- Holds the dead end of a 1 mm braided polyethylene wire on a robot's winch. The wire is tied by hand and renewed when worn.
- Datum: the face of the boss that the pin stands on. The boss is tapped M4 right through, 6.5 mm deep, and a gearhead's case lies directly behind it.
- The wire comes from a fixed guide. The guide's outlet is 9 mm to the side of the pin's axis and 8.5 mm above the boss.
- Pull: up to 205 N when the robot lands.
- The wire must not be cut by any edge it bends over.
- Eight a year, used indoors.

A braided wire fails first at a sharp edge, and this one enters at about 30°. The 2 mm eye is therefore countersunk to 3.5 mm at 90° on both sides, and the pin is tumbled. The far countersink also seats the knot.

The pin is turned from 303 stainless, which machines cleanly and needs no plating under the wire. The head is 6 mm across and 8 mm high, with the eye 5 mm up. The M4 stud is 6 mm long, so it stops at least 0.5 mm short of the gearhead.

The weak section is the 3 mm thread relief under the head. With the shoulder seated, 205 N tips the pin about its edge and pulls the neck with 205 × 5 / 3 = 342 N, or 48 MPa. With the shoulder loose, the neck's lower end would bend with 205 × 6.2 = 1,270 N·mm, or 480 MPa. So the pin must be seated firmly and thread-locked.

Where the thread starts is left to chance. Seated on the bare boss, the eye could stop up to 90° off the wire, which would then bend sharply over the rim of the countersink. The pin is therefore first screwed in dry, and where the eye needs turning, one shim ring of 4 × 8 mm, 0.1, 0.2 or 0.3 mm thick, is fitted under the head. Each 0.1 mm turns the eye by 360 × 0.1 / 0.7 = 51°, and either end of the eye may face the guide, so one ring or none brings it within 26° of the wire. The guide's outlet then lies at most 9 × sin 26° = 3.9 mm across the eye and 3.5 mm above it, or 5.3 mm off its axis, and 9 × cos 26° − 2.25 = 5.8 mm out from the foot of the countersink. The wire leaves at 42° at most, inside the countersink's 45°, and clears the rim.

The model, in build123d:

```python
"""Anchor pin."""

import math
from build123d import *

PIN_D, PIN_L = 6, 8
PIN_THREAD, PIN_NECK = 6, (3, 1.2)
PIN_EYE, PIN_MOUTH, PIN_EYE_AT = 2, 3.5, 5  # countersunk, so that the wire is not cut; a shim ring under the head turns the eye to the guide


def polar(r, angle):
    return r * math.cos(math.radians(angle)), r * math.sin(math.radians(angle))


def half_section(steps):
    """Outline for a revolve about z, from (diameter, z) corners."""
    with BuildSketch(Plane.XZ) as sketch:
        Polygon(*[(d / 2, z) for d, z in steps], align=None)
    return sketch.sketch


def radial(angle, r, z):
    """A plane at radius r that faces away from the z axis."""
    return Plane(origin=(*polar(r, angle), z), x_dir=(0, 0, 1), z_dir=(*polar(1, angle), 0))


PIN_MOUTHS = [radial(a, PIN_D / 2, PIN_EYE_AT) for a in (0, 180)]
PIN_STUD = [(3, -PIN_THREAD), (4, 0.5 - PIN_THREAD), (4, -PIN_NECK[1]), (PIN_NECK[0], -PIN_NECK[1]), (PIN_NECK[0], 0), (PIN_D, 0)]

with BuildPart() as pin:
    revolve(half_section([(0, -PIN_THREAD), *PIN_STUD, (PIN_D, PIN_L), (0, PIN_L)]), Axis.Z)
    with Locations(*PIN_MOUTHS):
        CounterSinkHole(PIN_EYE / 2, PIN_MOUTH / 2, depth=PIN_D / 2, counter_sink_angle=90)

result = pin.part
```
